- Two of these lie on each other and close the gas chamber of a valve. The lower one also shuts the seat.
- Datum: the body's flat ledge, 17.6 to 20.2 mm across, inside a 20.2 mm pocket.
- A bonnet clamps the rims on a ring from 18 to 19 mm. Inside that ring its underside rises above the clamp face, by 0.31 mm at 13.5 mm diameter and 0.70 mm at 8 mm.
- Seat crest: 5.1 to 5.7 mm across, 0.25 mm above the ledge.
- A button 7.9 mm across, crowned to 36 mm radius, presses the middle onto the seat. When it lets go, the sheets must rise unaided, even under vacuum, and leave 0.35 mm over the crest.
- Vacuum to 17.2 bar, silane and dry chlorine, one million cycles.
- Quantity: 10,000 a year.

The sheet has to be its own return spring, so it is formed as a dome: 0.7 mm high over 18 mm, where the clamp begins. Over the crest the lower sheet stands 0.64 mm above the ledge, which leaves nearly 0.4 mm of gap.

Thickness is set by bending. From its own radius of 58 mm to the button's 36 mm the other way, a 0.1 mm sheet sees about 206,000 / (1 − 0.3) × 0.05 × (1/36 + 1/58) = 660 MPa. The 0.3 is Poisson's ratio, which counts because the dome bends in both directions at once. At 0.2 mm this doubles, hence two thin sheets.

C-22 strip in spring temper, about 1,450 MPa, is blanked, domed in a die and heat set. Gas and stretching add to the bending, and I estimate the total close to the fatigue limit, so a cycle test must confirm the life.

The dome runs into the flat rim with a 2 mm radius on both sides. With only the underside rounded, the upper side would keep a sharp corner there, a bend of 9° at the edge of the clamp, where the sheet flexes at every stroke. The rim is 20 mm across, loose in its pocket.

The model, in CadQuery:

```python
"""Diaphragm. A spherical dome in a flat rim. The button presses its middle onto the seat, and it springs back."""

import math
import cadquery as cq

DIAPHRAGM_D = 20
SHEET = 0.1
DOME_D, DOME_H, DOME_ROOT_R = 18, 0.7, 2
sheet = SHEET

rim, root = DIAPHRAGM_D / 2, DOME_D / 2

# Sphere of the dome's underside
dome_r = (root**2 + DOME_H**2) / (2 * DOME_H)
dome_z = DOME_H - dome_r

# Both sides run into the rim with the same radius, so that the two sheets nest
root_x = math.sqrt((dome_r + DOME_ROOT_R) ** 2 - (DOME_ROOT_R - dome_z) ** 2)
k = dome_r / (dome_r + DOME_ROOT_R)
root_end = (root_x * k, dome_z + (DOME_ROOT_R - dome_z) * k)
top_mid = (root / 2, sheet + dome_z + math.sqrt(dome_r**2 - (root / 2) ** 2))
top_end = (root_end[0], root_end[1] + sheet)

diaphragm = (
    cq.Workplane("XZ")
    .moveTo(rim, 0)
    .lineTo(root_x, 0)
    .tangentArcPoint(root_end, relative=False)
    .tangentArcPoint((0, DOME_H), relative=False)
    .lineTo(0, DOME_H + sheet)
    .threePointArc(top_mid, top_end)
    .tangentArcPoint((root_x, sheet), relative=False)
    .lineTo(rim, sheet)
    .close()
    .revolve(360, (0, 0, 0), (0, 1, 0))
)

result = diaphragm
```
